Until a servo motor is wired, its power connector has to be kept free of dirt and knocks in transit and storage, by something a fitter pulls off by hand and throws away. The connector is a flat pad on the motor's side, 28.7 x 17 mm with 2 mm corners, standing 2.3 mm above its gasket, with its upper edge rounded 0.4 mm and its screw heads sunk below the surface; 50,000 a year are needed, and a cap may stand up to 5 mm above the gasket.

A part that is used once should push on without a tool or a fastener. I mould a shallow lid in LDPE, soft enough to stretch over the pad.

The inside is 28.3 x 16.6 mm at its mouth, 0.4 mm smaller than the pad each way, so the rim grips by its own stretch and no undercut is needed in the mould. It is 2.3 mm deep, the full height of the pad, to use all the side there is for grip. A draft of 0.5° inside lets it off the core.

The lid is 0.8 mm thick and the rim about 1 mm, since the rim does the holding. In all the cap stands 3.1 mm high, so little catches on it in the carton. The outer edge is rounded 0.5 mm, and the inner corner 0.3 mm to follow the pad's rounded edge.

The model, in build123d:

```python
"""Power cap. A thin shipping lid over the power receptacle; its mouth is on z = 0."""

import math
from build123d import *

OUTER_DRAFT = 1
LONG_DRAFT = 0.5
POWER_W = 28.7
POWER_L = 17
POWER_T = 2.3
POWER_R = 2
CAP_GRIP = 0.4
LID_WALL = 0.8


def roots(builder, z, beyond=0):
    """The edges round a floor at z, outside the diameter beyond."""
    return [edge for edge in builder.edges() if all(abs((edge @ t).Z - z) < 0.001 for t in (0, 0.4, 1)) and math.hypot((edge @ 0).X, (edge @ 0).Y) > beyond / 2]


with BuildPart() as cap:
    with BuildSketch():
        RectangleRounded(POWER_W + 2 * LID_WALL + 0.1, POWER_L + 2 * LID_WALL + 0.1, POWER_R + LID_WALL)
    extrude(amount=POWER_T + LID_WALL, taper=OUTER_DRAFT)
    fillet(cap.edges().group_by(Axis.Z)[-1], 0.5)
    with BuildSketch():
        RectangleRounded(POWER_W - CAP_GRIP, POWER_L - CAP_GRIP, POWER_R)
    extrude(amount=POWER_T, taper=LONG_DRAFT, mode=Mode.SUBTRACT)
    fillet(roots(cap, POWER_T), 0.3)

result = cap.part
```
